This part carries the front panel and mains switch of a bench heater. Datum: x = 0 mid-width, y = 0 at the well's centre (rear positive), z = 0 on the bench.

- It stands on a floor at z = 10.0. M3 screws come up through slots at x ±45, y −97, which allow 1 mm of slide each way to close a seam.
- Behind y = −90 it stays within x ±82 at floor level. The feet's nuts, 6.3 mm across and 1.5 mm high, stand on the floor at x ±82, y −102.
- Panel bosses rest on a plane leaning back 25° through y −100.0, z 40.7. They take 2.9 mm screws from behind, at x ±80, 16 and 44 mm up the slope.
- The switch fixes behind that plane at x −70.5, 3.3 mm down the slope. It has an 8 mm neck and M3 threads 10 mm to either side.
- A circuit board's rear parts pass through the plane within x ±50, from 20 mm down to 59 mm up.
- The switch is pushed with 6 N.
- 1,500 a year; wiped with ethanol.

One folded sheet gives both faces: a sole on the floor and a wall parallel to the panel. I use 1.5 mm stainless 304, laser cut and bent, because it needs no coating against ethanol.

The wall leans back over the sole, so the fold goes past square and leaves 65° between them. The sole is 152 mm wide, clear of the x ±82 limit and 2.8 mm short of the feet's nuts, and has two 4.2 mm holes for M3 clinch nuts. Screws can then be tightened from below while the bracket slides.

The wall is cut out 108 mm wide, which leaves 4 mm on either side of the board. Two posts, each 33 mm wide, remain. They carry the panel screws, and the left one also has a 9 mm hole for the switch's neck.

A 6 N push acts 20.7 mm above the post's foot, where 22 mm of its width joins the wall below: 124 N·mm / 8.5 mm³ = 15 MPa. The sheet is far from yielding.

The part in OpenSCAD (millimetres):

```openscad
// Front bracket. Carries the fascia and the mains switch, which are screwed to it on the bench

$fn = 96;

EPS = 0.01;
BASE_Z = 6;
TAB_T = 2.5;
LEAN = 25;
FACE = [0, -114.5, 47.5];
POWER = [-70.5, -3.3];
FASCIA_SCREWS = [for (x = [-80, 80], y = [16, 44]) [x, y]];
CLEAR_3 = 3.4;
SWITCH_SCREWS = [for (x = [-10, 10]) [POWER[0] + x, POWER[1]]];
SHEET = 1.52;
SHEET_R = 1.6;
FLOOR_X = 87;
FLOOR_Z = BASE_Z + TAB_T;
FLOOR_TOP = FLOOR_Z + SHEET;
// the front bracket's leaning wall
UPRIGHT_Z = -16;
UPRIGHT_X = 54;
UPRIGHT_TOP = 50;
SILL = -24;
WALL_R = 3;
SOLE_X = 76;
SOLE_Y = -86;
SOLE_SCREWS = [[-45, -97], [45, -97]];
CLINCH_HOLE = 4.2;

function polar(length, angle) = length * [cos(angle), sin(angle)];

function arc(centre, r, from, to, steps = 32) =
    [for (i = [0:steps]) centre + polar(r, from + (to - from) * i / steps)];

// Where the middles of the sole and the wall meet, as [y, z]
RISE = 90 - LEAN;
KNEE_Z = FLOOR_TOP + SHEET / 2;
KNEE = [
    FACE[1] + ((KNEE_Z - FACE[2]) * cos(RISE) - UPRIGHT_Z + SHEET / 2) / sin(RISE),
    KNEE_Z
];
KNEE_UP = 5;
FRONT_FOOT = (KNEE[0] - FACE[1]) * cos(RISE) + (KNEE[1] - FACE[2]) * sin(RISE) + KNEE_UP;

// The section of the bent sheet: a short rise, the bend and the sole
module folded(t, r) {
    centre = KNEE + polar((r + t / 2) / sin(RISE / 2), RISE / 2);
    rise_end = KNEE + polar(KNEE_UP, RISE);
    polygon(concat(
        [rise_end + polar(t / 2, RISE + 90)],
        arc(centre, r + t, RISE + 90, 270),
        [[SOLE_Y, KNEE[1] - t / 2], [SOLE_Y, KNEE[1] + t / 2]],
        arc(centre, r, 270, RISE + 90),
        [rise_end - polar(t / 2, RISE + 90)]
    ));
}

module wall_outline() {
    foot = FRONT_FOOT - 20; // runs on below, so that the foot's own corners stay sharp
    difference() {
        union() {
            translate([-SOLE_X, foot])
                square([2 * SOLE_X, UPRIGHT_TOP - foot]);
            translate([-FLOOR_X, SILL])
                square([2 * FLOOR_X, UPRIGHT_TOP - SILL]);
        }
        translate([-UPRIGHT_X, SILL])
            square([2 * UPRIGHT_X, 100]);
    }
}

module front_wall() {
    difference() {
        // rounds the inner and the outer corners
        offset(r = -WALL_R) offset(r = 2 * WALL_R) offset(delta = -WALL_R)
            wall_outline();
        // the foot ends just inside the rise of the bent sheet
        translate([-FLOOR_X, FRONT_FOOT - EPS - 50])
            square([2 * FLOOR_X, 50]);
        for (p = concat(FASCIA_SCREWS, SWITCH_SCREWS))
            translate(p) circle(d = CLEAR_3);
        translate(POWER) circle(r = 4.5);
    }
}

module bracket() {
    difference() {
        rotate([90, 0, 90])
            linear_extrude(height = 2 * SOLE_X, center = true)
                folded(SHEET, SHEET_R);
        for (p = SOLE_SCREWS)
            translate([p[0], p[1], FLOOR_TOP - 1])
                cylinder(d = CLINCH_HOLE, h = SHEET + 2);
    }
    translate(FACE)
        rotate([RISE, 0, 0])
            translate([0, 0, UPRIGHT_Z - SHEET])
                linear_extrude(height = SHEET)
                    front_wall();
}

bracket();
```
